Water that gathers in a trombone's slide leaves through a hole in the bend at its end. This small outlet surrounds the hole, and a sprung cork closes it.

- It is soldered on the outside of the bend, a tube of 14.3 mm diameter whose axis has a 42.5 mm radius, over a drain hole of 3.2 mm.
- The cork is a disc 8 mm across, centred on the hole. Uncompressed, its closed face would lie 9.8 mm from the tube's axis. The rim of the metal cup that holds it lies at 10.8 mm and must not touch.
- The spring presses the cork with about 5.8 N. It must seal against 0.1 bar of breath, thousands of times, without cutting the cork.
- The joint must survive knocks, as it stands out from the tube.
- Always wet.

3,000 a year are needed.

The seal is made by a narrow ring pressed into soft cork. The tip stands 10.2 mm from the tube's axis, so it sinks 0.4 mm into the cork and stays 0.6 mm clear of the cup.

The 5 mm neck is chamfered at its tip until a flat land 0.4 mm wide is left round the 3.2 mm bore. That land has 4.5 mm², so 5.8 N presses it at 1.3 MPa, over a hundred times the breath's 0.01 MPa. A sharp edge would seal too, but would cut the cork.

The foot widens to 7.5 mm and is hollowed to the tube's round, with a 0.05 mm solder gap at the middle. This gives about three times the solder area that the bare neck would have, and wings that reach 1 mm down round the tube against a sideways knock. The hollow is straight and the tube bends away from it, so the gap grows to 0.19 mm at the foot's two ends along the tube, which soft solder still fills.

It is turned and drilled from free-cutting C360 brass bar, and the hollow is milled afterwards.

The part in FreeCAD (millimetres):

```python
"""Nipple. The tube lies along x, its axis 7.2 mm below z = 0; the tip points to +z."""

import FreeCAD as App
import Part
from FreeCAD import Vector

INCH = 25.4
GAP = 0.05  # solder gap a side
OUTER_D = 9 / 16 * INCH
DRAIN_D, NIPPLE_D, NIPPLE_FOOT_D, NIPPLE_H, NIPPLE_NECK, NIPPLE_LAND = 3.2, 5, 7.5, 3, 2, 0.4

NIPPLE_SEAT = OUTER_D + 2 * GAP


def nipple_blank():
    # the foot runs down into the tube, whose round then trims it
    foot_top = 0.2
    neck_z = NIPPLE_H - NIPPLE_NECK
    chamfer = (NIPPLE_D - DRAIN_D) / 2 - NIPPLE_LAND

    foot = Part.makeCylinder(NIPPLE_FOOT_D / 2, NIPPLE_H + foot_top, Vector(0, 0, -NIPPLE_H))
    flare = Part.makeCone(NIPPLE_FOOT_D / 2, NIPPLE_D / 2, neck_z - foot_top, Vector(0, 0, foot_top))
    neck = Part.makeCylinder(NIPPLE_D / 2, NIPPLE_NECK - chamfer, Vector(0, 0, neck_z))
    tip = Part.makeCone(NIPPLE_D / 2, NIPPLE_D / 2 - chamfer, chamfer, Vector(0, 0, NIPPLE_H - chamfer))
    drain = Part.makeCylinder(DRAIN_D / 2, 2 * NIPPLE_H + 2, Vector(0, 0, -NIPPLE_H - 1))

    return foot.multiFuse([flare, neck, tip]).removeSplitter().cut(drain)


blank = nipple_blank()
seat = NIPPLE_SEAT

tube = Part.makeCylinder(seat / 2, 2 * seat, Vector(0, 0, -seat))
tube.rotate(Vector(0, 0, 0), Vector(0, 1, 0), 90)
tube.translate(Vector(0, 0, -seat / 2))

result = blank.cut(tube)
Part.show(result)
```
